- Closes the left side of a welding head, and comes off when the belt inside needs attention.
- Datum: spindle axis, x = y = 0, and the head's underside, z = 0.
- The frame's side edges lie at x = -123.5.
- The roof plate closes the top. Its upper face is at z = 398 and its edge at x = -121.5. It has M4 threads at x = -114, y = -35 and 180.
- The back plate's edge has M4 threads at y = 212.5, z = 30 and 100.
- The front plate's rear face is at y = -72; the head ends at y = 220.
- Nothing may stand more than 5 mm outside the frame's side edge.
- Sees spatter, dust and knocks by hand; carries no machine load.
- 20 a year.

One sheet with a single bend covers the side and hooks over the roof, so the cover hangs in place while its screws go in.

- DC01 sheet, 1.5 mm, laser-cut and bent once. It stands 1.5 mm outside the frame, within the 5 mm allowed.
- The side is 399.5 mm high and 291.5 mm long. It stops 0.5 mm short of the front plate, so it can be taken off without disturbing that plate.
- The lip over the roof is only 18 mm wide. That carries two screws with 7 mm from hole centre to edge; the roof plate already closes the rest.
- The inside bend radius is 1.5 mm. The roof's edge sits 2 mm inside the side sheet, so the bend clears its corner.
- Four 5 mm holes take the M4 screws and leave 1 mm of play for bending error.

CAD program (FreeCAD, mm):

```python
"""Left cover."""

import math

import FreeCAD as App
import Part
from FreeCAD import Vector

SHEET, BEND_R = 1.5, 1.5
HEAD_W = 250
HEAD_FRONT = -80
HEAD_BACK = 220
HEAD_Z = 1515
ROOF_T = 15
BACK_T = 15
FRONT_T = 8
FRAME_FRONT = HEAD_FRONT + FRONT_T
ROOF_Z = 1898
ROOF_TOP_Z = ROOF_Z + ROOF_T
BACK_EDGE = HEAD_BACK - BACK_T / 2
COVER_SIDE_Z, COVER_TOP_X, COVER_TOP_Y = (1545, 1615), 114, (-35, 180)

COVER_TOP = ROOF_TOP_Z + SHEET - HEAD_Z


def side_cover(edge):
    """The right side of the head, folded over the roof as far as x = edge."""
    side = HEAD_W / 2
    outer_r = BEND_R + SHEET
    bend = Vector(side - outer_r, HEAD_BACK, COVER_TOP - outer_r)
    diagonal = Vector(math.sqrt(0.5), 0, math.sqrt(0.5))

    # Corners of the profile, in the plane of the back edge
    a = Vector(side, HEAD_BACK, 0)
    b = bend + Vector(outer_r, 0, 0)
    c = bend + Vector(0, 0, outer_r)
    d = Vector(edge, HEAD_BACK, COVER_TOP)
    e = Vector(edge, HEAD_BACK, COVER_TOP - SHEET)
    f = bend + Vector(0, 0, BEND_R)
    g = bend + Vector(BEND_R, 0, 0)
    h = Vector(side - SHEET, HEAD_BACK, 0)

    profile = Part.Wire([
        Part.LineSegment(a, b).toShape(),
        Part.Arc(b, bend + diagonal * outer_r, c).toShape(),
        Part.LineSegment(c, d).toShape(),
        Part.LineSegment(d, e).toShape(),
        Part.LineSegment(e, f).toShape(),
        Part.Arc(f, bend + diagonal * BEND_R, g).toShape(),
        Part.LineSegment(g, h).toShape(),
        Part.LineSegment(h, a).toShape(),
    ])
    cover = Part.Face(profile).extrude(Vector(0, -(HEAD_BACK - FRAME_FRONT - 0.5), 0))

    holes = [Part.makeCylinder(5 / 2, SHEET + 2, Vector(COVER_TOP_X, y, COVER_TOP + 1), Vector(0, 0, -1))
             for y in COVER_TOP_Y]
    holes += [Part.makeCylinder(5 / 2, SHEET + 2, Vector(side + 1, BACK_EDGE, z - HEAD_Z), Vector(-1, 0, 0))
              for z in COVER_SIDE_Z]
    return cover.cut(holes)


result = side_cover(COVER_TOP_X - 7).mirror(Vector(0, 0, 0), Vector(1, 0, 0))
Part.show(result)
```
